A small carriage rolls on two rails. At each side, one wheel turns freely on a fixed axle that sticks out of a 1.5 mm stainless plate. Design the axle. A machine has four; 2,400 a year.

Datum: the plate's outer face.
- The plate has one 3.4 mm hole for it, open to a screwdriver from behind. At one side this holds only until the carriage's motor is fitted, which then lies 4 mm behind the hole.
- The wheel is acetal, 12.5 mm wide, with a 6.2 mm bore. Its inner face runs 7 mm from the plate.
- The rail loads the wheel with about 5 N, 11.5 mm out. A drive band pulls it sideways with an estimated 10 N, 17.2 mm out.
- It turns at 100 rpm, a few seconds per game, without oil.
- A wall stands 29 mm from the plate.
- Operators change wheels on site, so the wheel must come off without removing the axle.

A cantilevered axle on thin sheet needs a broad foot more than a thick shank. I turn it from free-cutting bar with a 10 mm shoulder that stands flat on the plate, and tap it M3, 6 mm deep, for a screw from behind. The screw goes in with thread locker, before the motor is fitted. The two loads give about 180 N mm at the plate. Over the foot's 5 mm radius that is 36 N, far less than the screw's clamping force, so the joint stays shut.

The shoulder is 6.9 mm long and sets the wheel's place with 0.1 mm to spare. Beyond it the shank is 6 mm across, and bends to about 5 MPa at the step. A groove for an E-clip begins 19.8 mm out, so the 12.5 mm wheel has 0.4 mm of end play. The wall leaves too little room to draw the wheel off in place. With the carriage lifted out, the clip pulls off with pliers, and the wheel follows.

The whole axle is 22.2 mm long and stays clear of the wall. Nickel plating keeps the running surface smooth and free of rust.

The part in build123d (millimetres):

```python
"""Idler stub."""

from build123d import *

PLATE = 1.5  # decks and brackets
M2, M2_5, M3, M4, M6 = 2, 2.5, 3, 4, 6
PITCH = {M2: 0.4, M2_5: 0.45, M3: 0.5, M4: 0.7, M6: 1.0}
FLOAT = 0.3  # end float of what turns on a pin
CLIPS = {3.2: (7, 0.6), 4: (9, 0.7)}  # DIN 6799, by groove: outside, thickness
RAIL_X = 125
PLATE_X = 112
PLATE_OUT = PLATE_X + PLATE
WHEEL_W = 9
BRIDGE_WHEEL_W = 12.5
WHEEL_X = RAIL_X - WHEEL_W / 2
SHAFT_D = 6
SHAFT_TAIL = 2.5
SHAFT_GROOVE = 4
END_PLAY = 0.1
STUB_D = 10
CUT = Mode.SUBTRACT


def outline(corners, mode=Mode.ADD):
    """A polygon in the open sketch; a corner's third number is its radius."""
    points = [Vector(*c[:2]) for c in corners]
    area = sum(a.cross(b).Z for a, b in zip(points, points[1:] + points[:1]))
    face = Face(Wire.make_polygon(points if area > 0 else points[::-1]))
    for corner, point in zip(corners, points):
        if len(corner) == 3:
            face = face.fillet_2d(corner[2], [face.vertices().sort_by_distance(point)[0]])
    add(face, mode=mode)


def turned(corners):
    """Half a section, as radius and height, to revolve about z."""
    with BuildSketch(Plane.XZ) as section:
        outline(corners)
    return section.sketch


def clip_groove(d, groove, start, way):
    """The section of an E-clip's groove that begins at start and runs one way along z."""
    end = start + way * (CLIPS[groove][1] + 0.1)
    return turned([(groove / 2, start), (d, start), (d, end), (groove / 2, end)])


STUB_SHOULDER, STUB_TAP = WHEEL_X - PLATE_OUT - END_PLAY, 6
STUB_GROOVE = STUB_SHOULDER + BRIDGE_WHEEL_W + END_PLAY + FLOAT
STUB_L = STUB_GROOVE + SHAFT_TAIL - END_PLAY

r, drill = SHAFT_D / 2, (M3 - PITCH[M3]) / 2
with BuildPart() as stub:
    revolve(turned([(0, STUB_TAP + 2.75), (drill, STUB_TAP + 2), (drill, STUB_TAP), (M3 / 2, STUB_TAP), (M3 / 2, 0), (STUB_D / 2, 0), (STUB_D / 2, STUB_SHOULDER),
                    (r, STUB_SHOULDER), (r, STUB_L - 0.3), (r - 0.3, STUB_L), (0, STUB_L)]), Axis.Z)
    revolve(clip_groove(SHAFT_D, SHAFT_GROOVE, STUB_GROOVE, 1), Axis.Z, mode=CUT)

result = stub.part
```
